- Encloses a vacuum pump's cartridge in up to 1.5 l of mineral oil, lets the exhaust gas out and sheds the heat.
- Datum: shaft axis at the housing joint; x right, y up, z away from the housing, in mm.
- Housing: M8 threads at (±75,105), (±75,−81); rubber gasket with a 128×202 opening.
- Cartridge: x ±61, y −84 to 98, z to 188; its oil pump and screw heads reach z=201.
- Roof, y=113, z=193.5: G3/4 exhaust nozzle at x=−40, G3/4 filler plug at x=40, O-rings 26.5×2.5.
- End: G3/8 drain plug at (0,−77), O-ring 17×2; level glass under a bezel 34.5×144×9 centred at (−42,0), M5 at y=±62.5.
- Fan air arrives along both sides, x=78 to 82.5, y=−67 to 89.
- Inside: 0.5 bar gauge. Outside: at most 75 °C and 200 mm wide.
- 3,000 a year.

Fins, ports and a thin shell in one piece suit pressure die casting. The box is A380 with walls near 4 mm, milled at the joint and ports, then painted.

- **Cooling.** Twelve fins a side stand 17 mm out into the fan's air. They taper from 6 mm to 2.6 mm, so that the die's side slides can draw.
- **Joint.** Pressure on the gasket's opening gives 0.05 × 128 × 202 = 1,290 N, or 320 N a screw. Each screw has a lug 15 mm thick, with cored pockets that keep the metal even.
- **Roof.** It is a tray that catches spilled oil. Both ports stand on pads 3 mm above its floor, so the spill does not run back in. Seats 2 mm deep squeeze the O-rings by 20%.
- **Level glass.** The bezel lies in a recess 9 mm deep, flush with the end.
- **Drain.** It sits low, in a niche. The draft lifts the floor by 2.4 mm toward it, so the last oil comes out only with the motor end raised.

The model, in CadQuery:

```python
"""Oil box."""

import cadquery as cq

M5 = (5, 0.8, 4.2)
G3_8 = (16.66, 1.337, 15.25)
G3_4 = (26.44, 1.814, 24.5)
CLEAR_M8 = 9
M5_DEPTH = 10
SQUEEZE = 0.8  # rubber as fitted, against its free thickness
CORD, GROOVE_W = 2, 2.5  # O-rings that lie in face grooves
GROOVE_DEPTH = SQUEEZE * CORD
HALF_W, TOP, BOTTOM, CORNER, WAIST = 84, 119, -95, 9, 78
MIDDLE = (TOP + BOTTOM) / 2
BODY_BOLTS = [(x, MIDDLE + y) for x in (-75, 75) for y in (-93, 93)]
BOX_L, BOX_HALF_W, BOX_LOW, BOX_WALL, BOX_STOCK = 218, 66.5, -92, 4, 0.5
ROOM_HALF_W, ROOM_LOW, ROOM_HIGH, LUG_T, FRAME_H = 63, -88, 107, 15, 1.2
FIN_ROOT, FIN_TOP, FIN_PITCH, FINS, SHORT_FIN_L = 67, 91, 14.6, 12, 182
FIN_LOW = FIN_TOP - (FINS - 1) * FIN_PITCH
TRAY_FLOOR, PAD_Y = 110, 113
PORT_THREAD_L = 14
PAD_LOW = PAD_Y - PORT_THREAD_L
OUTLET, FILLER = (-40, 193.5), (40, 193.5)  # in plan (x, z)
NICHE_W, NICHE_DEPTH, NICHE_TOP = 38, 11, -62.5
DRAIN = (0, -77, BOX_L - NICHE_DEPTH - BOX_STOCK)
PORT_SEAT, DRAIN_SEAT = (33, 2), (22, 1.6)  # O-ring seats: diameter, depth
DRAIN_THREAD_L = 9
FILLER_D = 36
DRAIN_D = 25
SIGHT_X, BEZEL_W, BEZEL_L, SIGHT_SCREW = -42, 34.5, 144, 62.5
WINDOW_W, WINDOW_L = 10, 88
BEZEL_T = 9
GLASS_GAP = 0.2
GLASS_RING_W = 18
GLASS_GROOVE = GROOVE_DEPTH - GLASS_GAP
SIGHT_FLOOR = BOX_L - BEZEL_T
SIGHT_SCREWS = [(SIGHT_X, -SIGHT_SCREW), (SIGHT_X, SIGHT_SCREW)]


def outline(*corners):
    """A face from corners (x, y) or (x, y, radius)."""
    points = [c[:2] for c in corners]
    sketch = cq.Sketch().polygon([*points, points[0]])
    for x, y, *r in corners:
        if r:
            sketch = sketch.reset().vertices(cq.selectors.NearestToPointSelector((x, y, 0))).fillet(r[0])
    return sketch.reset()


def mirrored(corners):
    return [(-x, *rest) for x, *rest in reversed(corners)]


def symmetric(*half):
    """An outline from its right half."""
    return outline(*half, *mirrored(half))


def panel(x0, x1, y0, y1, r):
    return outline((x0, y0, r), (x1, y0, r), (x1, y1, r), (x0, y1, r))


def discs(d, *points):
    return cq.Sketch().push(points).circle(d / 2).reset()


def drafted(face, z0, z1, angle=0):
    """The face, set at z0 and drawn to z1, narrowing by the angle."""
    solid = cq.Workplane("XY").placeSketch(face).extrude(abs(z1 - z0), taper=angle)
    return (solid if z1 > z0 else solid.mirror("XY")).translate((0, 0, z0))


def upright(face, y0, y1, angle=0):
    """The same for a face in plan (x, z), drawn from y0 to y1."""
    return drafted(face, -y0, -y1, angle).rotate((0, 0, 0), (1, 0, 0), 90)


def flange_outline():
    return symmetric(
        (HALF_W, BOTTOM, CORNER),
        (HALF_W, FIN_LOW + 1),
        (WAIST, FIN_LOW + 2),
        (WAIST, FIN_TOP - 2),
        (HALF_W, FIN_TOP - 1),
        (HALF_W, TOP, CORNER),
    )


def port_boss():
    """Carries a port's thread below the roof, and keeps the oil on the roof from its mouth."""
    x, z = FILLER
    plan = outline((x - 15.8, z - 16.5, 15), (x + 15.8, z - 16.5, 15), (x + 16.8, BOX_L), (x - 16.8, BOX_L))
    boss = drafted(panel(0, HALF_W, PAD_LOW - 0.5, TOP, 4), BOX_L, z - 18, 1.2)
    return boss.intersect(upright(plan, PAD_LOW - 2, TOP))


def box_room():
    """The inside of the oil box, which the die's core forms."""
    boss = port_boss()
    room = (
        drafted(panel(-ROOM_HALF_W, ROOM_HALF_W, ROOM_LOW, ROOM_HIGH, 6), -1, BOX_L - BOX_WALL, 0.65)
        .faces(">Z").edges().fillet(2)
        .union(drafted(panel(2.8 - FIN_ROOT, FIN_ROOT - 2.8, FIN_LOW - 1, FIN_TOP + 1, 4), -1, BOX_L - BOX_WALL, 0.55))  # wider behind the fins
        .union(drafted(panel(-1 - ROOM_HALF_W, ROOM_HALF_W + 1, 80, TOP - 5, 4), -1, 17, 2))  # follows the top as far as the tray
        .cut(drafted(panel(-HALF_W, SIGHT_X + 22, -77, 77, 6), BOX_L, SIGHT_FLOOR - BOX_WALL - BOX_STOCK, 3))
        .cut(drafted(discs(13, *SIGHT_SCREWS), BOX_L, SIGHT_FLOOR - 13.5, 3))
        .cut(boss)
        .cut(boss.mirror("YZ"))
        .cut(drafted(panel(-NICHE_W / 2 - 5, NICHE_W / 2 + 5, -110, NICHE_TOP + 4, 14), BOX_L, DRAIN[2] - BOX_WALL, 5))
        .cut(drafted(discs(28, DRAIN[:2]), BOX_L, DRAIN[2] - DRAIN_THREAD_L, 3))
    )
    return room


def box_fins():
    """The finned wall of the right side."""
    comb = []
    for k in range(FINS):
        y = FIN_LOW + k * FIN_PITCH
        comb += [(FIN_ROOT, y - 3, 3), (HALF_W, y - 1.3, 1), (HALF_W, y + 1.3, 1), (FIN_ROOT, y + 3, 3)]
    comb[0], comb[-1] = (61.5, FIN_LOW - 3.6), (61.5, FIN_TOP + 3.6)
    plan = outline((60, 0), (WAIST, 0), (WAIST, 5), (HALF_W + 1, 22), (HALF_W + 1, BOX_L - 1, 11), (60, BOX_L + FRAME_H))
    short = outline((HALF_W + 1, SHORT_FIN_L - 8), (HALF_W + 1, BOX_L + 5), (FIN_ROOT, BOX_L + 5), (FIN_ROOT, SHORT_FIN_L + 6))
    return (
        drafted(outline(*comb), 0, BOX_L + FRAME_H)
        .intersect(upright(plan, BOTTOM, TOP))
        .cut(upright(short, BOTTOM, FIN_LOW + FIN_PITCH / 2))
    )


def box_tray():
    """The spill tray in the top, with a raised pad under each port."""
    tray = upright(symmetric((63.4, 21, 4), (61.5, BOX_L - 3, 4)), TOP + 1, TRAY_FLOOR, 4)
    tray = tray.faces("<Y").edges().fillet(2)
    for x, z in (OUTLET, FILLER):
        x0, x1 = sorted((x / 2 - x / 20, 2 * x))
        tray = tray.cut(upright(panel(x0, x1, z - 22, BOX_L + 20, 16), TRAY_FLOOR - 1, PAD_Y, 10))
    return tray


def port_moat(x, z):
    """Cores out the port's boss, behind the tray's rim."""
    moat = upright(panel(x - 12.5, x + 12.5, z, BOX_L - 3.6, 2), PAD_Y, PAD_LOW + 5, 3)
    return moat.cut(upright(discs(FILLER_D + 1.5, (x, z)), PAD_LOW, PAD_Y, 3))


def box_brow():
    """The bead across the end face, arched below."""
    return (
        cq.Workplane("XY", origin=(0, 0, BOX_L - 1))
        .moveTo(-ROOM_HALF_W, FIN_TOP - 3.5)
        .threePointArc((0, FIN_TOP), (ROOM_HALF_W, FIN_TOP - 3.5))
        .lineTo(ROOM_HALF_W, FIN_TOP + 3.5)
        .lineTo(-ROOM_HALF_W, FIN_TOP + 3.5)
        .close()
        .extrude(FRAME_H - 0.3 + 1, taper=10)
    )


def box_casting():
    box = (
        drafted(panel(-BOX_HALF_W, BOX_HALF_W, BOX_LOW, TOP - 0.2, 6), 0, BOX_L, 0.55)
        .faces(">Z").edges().fillet(2.5)
        .union(drafted(flange_outline(), -BOX_STOCK, 8))
    )
    for x, y in BODY_BOLTS:  # corner lugs
        y0, y1 = (FIN_TOP - 1, TOP) if y > 0 else (BOTTOM, FIN_LOW + 1)
        x0, x1, edge = x * 60 / 75, x * HALF_W / 75, (y1 if y > 0 else y0)
        lug = outline((x0, y0 + y1 - edge), (x1, y0 + y1 - edge), (x1, edge, CORNER), (x0, edge))
        box = box.union(drafted(lug, 0, LUG_T, 1.5))
    fins = box_fins()
    pad = (  # on each lower corner
        cq.Workplane("YZ", origin=(ROOM_HALF_W - 1, 0, 0))
        .placeSketch(panel(BOX_LOW + 5, BOX_LOW + 16, BOX_L - 22, BOX_L - 2, 2))
        .extrude(BOX_HALF_W - 0.7 - (ROOM_HALF_W - 1), taper=10)
    )
    box = (
        box.union(upright(symmetric((WAIST, 0), (WAIST, 8), (FIN_ROOT - 1, 11)), FIN_LOW, FIN_TOP))
        .union(fins)
        .union(fins.mirror("YZ"))
        .union(box_brow())
        .union(pad)
        .union(pad.mirror("YZ"))
        .cut(box_room())
        .cut(box_tray())
        .cut(port_moat(*OUTLET))
        .cut(port_moat(*FILLER))
        .cut(drafted(panel(-NICHE_W / 2 - 1, NICHE_W / 2 + 1, -110, NICHE_TOP, 11), BOX_L, BOX_L - NICHE_DEPTH, 5))
        .cut(drafted(panel(-NICHE_W / 2 - 2.5, NICHE_W / 2 + 2.5, -110, NICHE_TOP + 1.5, 12.5), BOX_L, BOX_L - 2, 45))
        .cut(drafted(bezel_outline(0.8), BOX_L, SIGHT_FLOOR + BOX_STOCK, 3))
        .cut(drafted(panel(SIGHT_X - 6, SIGHT_X + 6, -BEZEL_L / 2 - 2.8, 0, 1), BOX_L, BOX_L - 3, 6))  # notch to prise the bezel out
        .cut(drafted(window(WINDOW_W + 1), SIGHT_FLOOR + 1, SIGHT_FLOOR - BOX_WALL - 1, 5))
        .cut(drafted(panel(-6, 56, -21, 72, 5), BOX_L, BOX_L - 0.5, 20))  # recess for the rating label
        .cut(drafted(discs(M5[2] - 0.4, *SIGHT_SCREWS), SIGHT_FLOOR + 1, SIGHT_FLOOR + 1 - M5_DEPTH, 3))
    )
    for core in (*box_pins(), *flange_cores()):
        box = box.cut(core)
    return box


def box_pins():
    """Cored holes of outlet and filler, with their O-ring seats, and of the drain."""
    return [
        upright(discs(PORT_SEAT[0], OUTLET, FILLER), PAD_Y, PAD_Y - PORT_SEAT[1], 6),
        upright(discs(G3_4[2] - 0.8, OUTLET, FILLER), PAD_Y, PAD_LOW - 2, 2),
        drafted(discs(G3_8[2] - 0.8, DRAIN[:2]), DRAIN[2] + 1, DRAIN[2] - DRAIN_THREAD_L - 1, 3),
    ]


def flange_cores():
    """Screw holes, and pockets that keep the flange and its lugs thin."""
    grooves = cq.Sketch().push([(-72, MIDDLE), (72, MIDDLE)]).slot(2 * 84, 5.5, 90).reset()
    pockets = cq.Sketch().push([(x * 0.975, y + dy) for x, y in BODY_BOLTS for dy in (-9, 9)]).slot(75 * 0.11, 5).reset()
    return [
        drafted(grooves, -1, 4.5, 6),
        drafted(pockets, -1, LUG_T - 4, 4),
        drafted(discs(CLEAR_M8 - 0.5, *BODY_BOLTS), -1, LUG_T + 1, 2.5),
    ]


def window(width):
    return cq.Sketch().push([(SIGHT_X, 0)]).slot(WINDOW_L - WINDOW_W, width, 90).reset()


def bezel_outline(play=0):
    return panel(SIGHT_X - BEZEL_W / 2 - play, SIGHT_X + BEZEL_W / 2 + play, -BEZEL_L / 2 - play, BEZEL_L / 2 + play, 4 + play)


def ring_groove(z0, z1):
    """The groove of the O-ring that follows the window's outline."""
    return drafted(window(GLASS_RING_W + GROOVE_W), z0, z1).cut(drafted(window(GLASS_RING_W - GROOVE_W), z0, z1))


result = (
    box_casting()
    .cut(cq.Workplane("XY").box(4 * HALF_W, 4 * TOP, 10).translate((0, 0, -5)))
    .cut(drafted(discs(CLEAR_M8, *BODY_BOLTS), 0, LUG_T))
    .cut(upright(discs(G3_4[0], OUTLET, FILLER), PAD_Y, PAD_LOW - 2))
    .cut(drafted(discs(DRAIN_D + 1, DRAIN[:2]), DRAIN[2], DRAIN[2] + BOX_STOCK))
    .cut(drafted(discs(DRAIN_SEAT[0], DRAIN[:2]), DRAIN[2], DRAIN[2] - DRAIN_SEAT[1]))
    .cut(drafted(discs(G3_8[0], DRAIN[:2]), DRAIN[2], DRAIN[2] - DRAIN_THREAD_L - 4))
    .cut(drafted(bezel_outline(0.3), BOX_L, SIGHT_FLOOR))
    .cut(ring_groove(SIGHT_FLOOR, SIGHT_FLOOR - GLASS_GROOVE))
    .cut(drafted(discs(M5[0], *SIGHT_SCREWS), SIGHT_FLOOR, SIGHT_FLOOR - M5_DEPTH + 1))
    .cut(drafted(discs(M5[2], *SIGHT_SCREWS), SIGHT_FLOOR, SIGHT_FLOOR - M5_DEPTH + 1 - 2 * M5[1]))
)
```
